The body of an underwater lamp has to keep 1 MPa of water out and carry off about 14 W from its LEDs. Measure backward from the inner face of its glass, a disc of 23 x 3 mm. An LED board 16.6 mm across and 0.8 mm thick, with a 4.65 mm high reflector of 16.9 mm on top, sits behind the glass. A 19 x 1.5 mm O-ring seals the glass, and a ring with an M24 x 0.75 internal thread, reaching 4.3 mm back, holds it. From 5.2 to 7.1 mm back, a fixing plate with a 21.4 mm opening surrounds the body; one side of the opening is a flat, 9.85 mm from the axis. It presses forward through a second O-ring of 21 x 1.5 mm. The cable gland has an M6 x 0.75 stem 5 mm long. Yearly need: 4,000.

Heat decides the shape. The board is glued to the floor of a 17 mm room, and behind that floor lie 11.8 mm of solid aluminium whose back and sides stand in the water. They cost 14 x 0.0118 / (167 x 0.00035) = 3 K.

The room is 5.7 mm deep, which takes board and reflector with 0.25 mm to spare. A depth of 5.5 mm would spare only 0.05 mm, and that is too little: a 0.8 mm board may come 0.08 mm thicker, and its glue takes some 0.05 mm, so the reflector could hold the glass 0.08 mm off its seat. At 5.7 mm such a board still leaves 0.12 mm for the tolerances of room and reflector. The room's edge is a raised lip on which the glass seats. The O-ring lies round the lip in a step 1.15 mm deep, so it is always squeezed by 23 %. Water also stands behind the glass's rim, as far as the O-ring, so at depth only the 19.1 mm within the ring count: the glass presses on the lip with 287 N, or 4.8 MPa.

The front is 24 mm across for the thread, and the rest 21 mm. The shoulder between them takes the plate's push, and a milled flat stops the pod from turning. The gland's hole is drilled and tapped from behind, off the axis. The pod is turned from 6061 and hard anodised.

CAD program (CadQuery, mm):

```python
"""Lamp pod. Z runs forward along its axis, and the inner face of the glass lies at Z = 155."""

import cadquery as cq

LAMP_BACK = 137.5
LAMP_SHOULDER = 151
LAMP_FLOOR = 149.3  # leaves 0.25 mm over board and reflector, for a thick board and its glue
LAMP_FACE = 159
LAMP_R = 13
LAMP_THREAD = 24
LAMP_GLASS_T = 3
LAMP_POD_R = 10.5
LAMP_ROOM_R = 8.5
LAMP_FLAT = 9.7

LAMP_LAND = LAMP_FACE - 1 - LAMP_GLASS_T
LAMP_GLAND = LAMP_LAND - 1.15  # the glass seats on the land, and squeezes the 1.5 mm O-ring round it by 23 %
LAMP_SECTION = [(0, LAMP_BACK), (LAMP_POD_R - 0.4, LAMP_BACK), (LAMP_POD_R, LAMP_BACK + 0.4), (LAMP_POD_R, LAMP_SHOULDER), (LAMP_THREAD / 2, LAMP_SHOULDER), (LAMP_THREAD / 2, LAMP_GLAND - 0.3),
                (LAMP_THREAD / 2 - 0.3, LAMP_GLAND), (9.55, LAMP_GLAND), (9.55, LAMP_LAND), (LAMP_ROOM_R, LAMP_LAND), (LAMP_ROOM_R, LAMP_FLOOR), (0, LAMP_FLOOR)]
LAMP_LEAD_R = 4.9
PENETRATOR_STEM = 5

flat = (
    cq.Workplane("XY", origin=(0, LAMP_FLAT, LAMP_BACK))
    .box(12, LAMP_R - LAMP_FLAT, LAMP_SHOULDER - LAMP_BACK, centered=(True, False, False))
)

pod = (
    cq.Workplane("XZ")
    .polyline(LAMP_SECTION)
    .close()
    .revolve(360, (0, 0), (0, 1))
    # M6 x 0.75, drawn at its major diameter over the tap drill
    .faces("<Z")
    .workplane(origin=(0, -LAMP_LEAD_R, LAMP_BACK))
    .cboreHole(5.2, 6, PENETRATOR_STEM + 1.5)
    .cut(flat)  # keys the pod in the fixing plate
)

result = pod
```
